Two actuators lift and hold a mower's snow blade. Each one's rear eye sits on a pin between a pair of these brackets, which stand on a bolted-on steel angle.
- Pin: 8 mm, 26 mm above the angle's top face and 22 mm ahead of its front face
- The angle's top is flat from 10 to 43 mm behind its front face; ahead of that it bends down
- Each actuator pulls with up to 3,000 N, shared by two brackets, in directions from 23° below to 19° above straight ahead
- The eye is 18 mm wide and swings between the brackets
- Snow, salt and mud; 4,000 a year

The pin lies ahead of anything it can stand on, so the bracket has to lean forward. Its foot uses the flat part of the angle: 31 mm long, ending where the bend begins, so that the weld has no gap to fill.

Each bracket takes 1,500 N. The worst pull is 23° downward. It acts 26 mm above the foot and 47.5 mm ahead of its middle, which makes 64 N m. A plate 4 mm thick has a modulus of 4 × 31² / 6 = 641 mm³ there, so the stress is 100 MPa, well under the 235 MPa of S235. The pin presses 47 MPa on its hole.

The bracket is flat, laser-cut and tumbled, so one shape serves all four places. A 12 mm radius surrounds the 8.3 mm hole. The back is a convex arc that keeps the plate deep near the foot, where the moment is greatest.

The model, in CadQuery:

```python
"""Mount horn. Its origin is the actuator's pin."""

import math
import cadquery as cq


def polar(radius, angle, centre=(0, 0)):
    return (centre[0] + radius * math.cos(math.radians(angle)), centre[1] + radius * math.sin(math.radians(angle)))


PLATE = 4
PIN_PLAY = 0.3
NOSE_X = 454
NOSE_TOP = 326
CROSS = 40
MOUNT_T = 5
PIN_D = 8
BLADE_ANCHOR = (481, 357)

foot, heel, toe = NOSE_TOP + MOUNT_T - BLADE_ANCHOR[1], NOSE_X - CROSS + 4 - BLADE_ANCHOR[0], NOSE_X - MOUNT_T - BLADE_ANCHOR[0]
horn = (
    cq.Workplane("XY")
    .moveTo(heel, foot)
    .lineTo(toe, foot)
    .radiusArc(polar(12, 285), 60)
    .threePointArc(polar(12, 285 + 145 / 2), polar(12, 70))
    .radiusArc((heel, foot), -52)
    .close()
    .moveTo(0, 0)
    .circle((PIN_D + PIN_PLAY) / 2)
    .extrude(PLATE)
)

result = horn
```
